A toy robot needs a coloured, light-passing cover in its belly that looks like an instrument panel with a lamp behind it, 100,000 a year. It sits in a pocket of the front shell whose floor is a sphere of 41.4 mm radius; measured from the point in front of the sphere's centre, the pocket's corners lie at (±6.4, 7.4), (±13.6, 4.2), (±20.3, -1.6), (±19.9, -14), (±14.5, -19.2) and (±7.4, -23.6) mm, rounded to 1.5 mm, with at least 0.1 mm of play to its wall, and its floor has two holes at (±14.8, -0.2), straight back, that narrow from 3.0 to about 2.65 mm over the first 3.2 mm, and a light opening between them. Only along the top has the pocket a real wall, up to 0.8 mm high; elsewhere its floor is about flush with the belly or stands up to 3 mm proud of it, and where it stands proud it ends 0.3 mm inside that outline. Children will pick at its edge, and it must stay in when the toy falls 850 mm.

The cover has to pass light, carry colour and follow a curved seat, so I mould it in translucent PS, which needs no paint. It is a piece of a hollow sphere: 43 mm radius outside and 41.43 inside, which lies on the pocket's floor and gives an even wall of about 1.6 mm.

Two pegs, 2.4 mm across and 3.5 mm long, enter the shell's holes. They place the window and give glue something to hold besides the narrow ledge round the light opening. They point straight back, so they draw with the rest of the part.

The edge is bevelled by about 0.4 mm, but the bevel alone does not keep a fingernail off: at the sides the whole edge stands free of the shell, and on the pocket's own outline it would overhang its seat by almost 0.3 mm, so a nail could get under it. The window's outline therefore lies 0.5 mm inside the pocket's, except along the top, where the pocket has its wall; down the slopes beside the top edge it draws in gradually. The seat, which ends 0.3 mm inside the pocket's outline, then reaches 0.2 mm past the window's back edge, and the pegs' play of about 0.13 mm to each side does not use that up. The instrument look comes from five round ribs, 1.9 mm wide and 0.55 high, and a raised field of 10.8 x 8.6 mm at the top. All of it draws forward, and the gate sits at the side, off the visible face.

The model, in FreeCAD:

```python
"""Belly window. x runs across, y to the back and z up; the point in front of the sphere's centre, which the brief measures from, lies at x = 0, z = 81."""

import math
import FreeCAD as App
import Part
from FreeCAD import Vector

FRONT = -1
WINDOW_BALL = (10.5, 81, 43)
WINDOW_LINE = ((6.4, 88.4), (13.3, 84.8), (19.8, 79.2), (19.4, 67.2), (14.2, 62.2), (7.3, 57.9))  # 0.5 inside the pocket's outline, but for the top edge
WINDOW_T = 1.6
WINDOW_RIBS = ((-14.5, -4.6, 78.9), (4.6, 14.5, 78.9), (-18, 18, 74), (-17, 17, 68.6), (-8.5, 8.5, 63))
PEG_D = 2.4
WINDOW_PEG = (14.8, 80.8)


def dome(ball, less=0.0):
    """How far the front of a sphere (y, z, radius), made smaller by less, lies before y = 0, as a function of x and z."""
    y, z0, radius = ball
    return lambda x, z: math.sqrt(max((radius - less) ** 2 - x * x - (z - z0) ** 2, 0)) - y


def both(half):
    """A whole outline from its right half."""
    return (*half, *((-x, z) for x, z in half[::-1] if x))


def outline(points, corner):
    """Even points round a closed polygon with round corners, each with its outward normal."""
    points = [Vector(x, z, 0) for x, z in points]
    arcs = []
    for before, p, after in zip(points[-1:] + points[:-1], points, points[1:] + points[:1]):
        a, b = (before - p).normalize(), (after - p).normalize()
        angle = a.getAngle(b) / 2
        reach = corner / math.tan(angle)
        middle = p + (a + b).normalize() * (corner / math.sin(angle) - corner)
        arcs.append((p + a * reach, middle, p + b * reach))
    edges = []
    for arc, following in zip(arcs, arcs[1:] + arcs[:1]):
        edges += [Part.LineSegment(arc[2], following[0]).toShape(), Part.Arc(*following).toShape()]

    length = sum(e.Length for e in edges)
    count = 2 * min(max(round(length / 2), 12), 48)
    spots, start = [], 0.0
    for e in edges:
        while len(spots) < count and len(spots) * length / count < start + e.Length:
            part = (len(spots) * length / count - start) / e.Length
            spots.append(e.valueAt(e.FirstParameter + part * (e.LastParameter - e.FirstParameter)))
        start += e.Length
    if sum(a.cross(b).z for a, b in zip(spots, spots[1:] + spots[:1])) < 0:
        spots = spots[:1] + spots[:0:-1]
    ways = [(spots[(k + 1) % count] - spots[k - 1]).normalize() for k in range(count)]
    return [(p.x, p.y, t.y, -t.x) for p, t in zip(spots, ways)]


def spline(points, first, last):
    """A cubic spline through points at the parameters 0, 1, 2..., with the exact tangents first and last at its ends."""
    n = len(points) - 1
    ways = [first] + [(b - a) * 0.5 for a, b in zip(points, points[2:])] + [last]
    for _ in range(40):
        for k in range(1, n):
            ways[k] = ((points[k + 1] - points[k - 1]) * 3 - ways[k - 1] - ways[k + 1]) * 0.25
    poles = [points[0], points[0] + first * (1 / 3)]
    for k in range(1, n):
        bend = (points[k + 1] - points[k]) * 6 - ways[k] * 4 - ways[k + 1] * 2
        poles.append(points[k] - bend * (1 / 6))
    poles += [points[n] - last * (1 / 3), points[n]]
    curve = Part.BSplineCurve()
    curve.buildFromPolesMultsKnots(poles, [4] + [1] * (n - 1) + [4], [float(k) for k in range(n + 1)], False, 3)
    return curve.toShape()


def ring(line, grow, depth):
    """The outline, grown, at the depths given for its points, as two edges."""
    points = [Vector(x + nx * grow, FRONT * d, z + nz * grow) for (x, z, nx, nz), d in zip(line, depth)]
    half = len(points) // 2
    a, b = [(points[k + 1] - points[k - 1]) * 0.5 for k in (0, half)]
    return [spline(points[: half + 1], a, b), spline(points[half:] + points[:1], b, a)]


def plug(line, depth, profile, under=1.5, slope=0.02):
    """A solid along y whose wall follows a surface. profile: (growth of the outline, height over the surface), rising."""
    deep = [depth(x, z) for x, z, *_ in line]
    rings = [ring(line, g, [d + h for d in deep]) for g, h in profile]
    lean = math.copysign(slope, profile[0][0] - profile[-1][0]) * (max(deep) - min(deep) + under)
    low = ring(line, profile[0][0] + lean, [min(deep) + profile[0][1] - under] * len(deep))
    high = ring(line, profile[-1][0] - lean / 2, [max(deep) + profile[-1][1] + 1.5] * len(deep))
    runs = [low, *rings, high]
    walls = [Part.makeRuledSurface(a, b) for band in zip(runs, runs[1:]) for a, b in zip(*band)]
    skin = Part.makeCompound([Part.Face(Part.Wire(low)), *walls, Part.Face(Part.Wire(high))])
    skin.sewShape()
    block = Part.makeSolid(skin.Shells[0])
    if block.Volume < 0:
        block.reverse()
    return block


def shoulder(high, edge):
    """The profile of a pad with a round edge."""
    return (0, -0.15), (-0.3 * edge, 0.65 * high), (-edge, 1.12 * high)


def bead(path, depth, width, high, sunk):
    """A round rib with round ends along a straight path on a surface."""
    start, stop = [Vector(x, z, 0) for x, z in path]
    length = (stop - start).Length
    way = (stop - start).normalize()
    end = min(0.6 * width / length, 0.2)
    middle = max(round(length / 4), 2)
    sizes = [(0, -0.3), (0.3 * end, 0.5), (end, 0.95), *((end + (1 - 2 * end) * k / middle, 1) for k in range(1, middle)), (1 - end, 0.95),
        (1 - 0.3 * end, 0.5), (1, -0.3)]
    wires = []
    for t, size in sizes:
        p = start + way * (t * length)
        spots = [(p.x + way.y * u * width / 2, p.y - way.x * u * width / 2, h)
            for u, h in ((-1.15, -0.9), (-1, 0), (-0.62, 0.72), (0, 1), (0.62, 0.72), (1, 0), (1.15, -0.9))]
        points = [Vector(x, FRONT * (depth(x, z) + (h + size - 1) * high), z) for x, z, h in spots]
        feet = [points[k] - Vector(0, FRONT * sunk, 0) for k in (-1, 0)]
        top = Part.BSplineCurve()
        top.interpolate(Points=points, Parameters=[float(k) for k in range(7)])
        lines = [Part.LineSegment(a, b).toShape() for a, b in zip([points[-1], *feet], [*feet, points[0]])]
        wires.append(Part.Wire([top.toShape(), *lines]))
    return Part.makeLoft(wires, True, False, False, 8)


def ball(sphere, less=0.0):
    y, z, radius = sphere
    return Part.makeSphere(radius - less, Vector(0, y, z))


def rect(x0, x1, z0, z1):
    return (x0, z0), (x1, z0), (x1, z1), (x0, z1)


def cap(line, sphere, outer, inner, edge):
    """A piece of a hollow sphere inside an outline, with a bevelled edge. outer, inner: how far its two faces lie inside the sphere given."""
    walls = plug(line, dome(sphere, outer), ((0, outer - inner - 0.6), (-0.05, -edge), (-edge - 0.15, 0.1)))
    return walls.common(ball(sphere, outer)).cut(ball(sphere, inner))


def pegs(spot, sphere, inner, length):
    """Two pegs on the back of a cap."""
    x, z = spot
    r, y = PEG_D / 2, -dome(sphere, inner)(x, z)
    back = Vector(0, 1, 0)
    result = []
    for way in (1, -1):
        shaft = Part.makeCylinder(r, length + 0.4, Vector(way * x, y - 0.8, z), back)
        tip = Part.makeCone(r, r - 0.3, 0.4, Vector(way * x, y + length - 0.4, z), back)
        result.append(shaft.fuse(tip))
    return result


face = dome(WINDOW_BALL)
window = cap(outline(both(WINDOW_LINE), 1.5), WINDOW_BALL, 0, WINDOW_T - 0.03, 0.4)
window = window.multiFuse([bead(((x0, z), (x1, z)), face, 1.9, 0.55, sunk=0.3) for x0, x1, z in WINDOW_RIBS])
pad = plug(outline(rect(-5.4, 5.4, 78, 86.6), 0.8), face, shoulder(0.7, 0.5), under=0.2)
window = window.fuse(pad.common(ball(WINDOW_BALL, -0.7)).cut(ball(WINDOW_BALL, 0.5)))
window = window.multiFuse(pegs(WINDOW_PEG, WINDOW_BALL, WINDOW_T, 3.5))

result = window.removeSplitter()
Part.show(result)
```
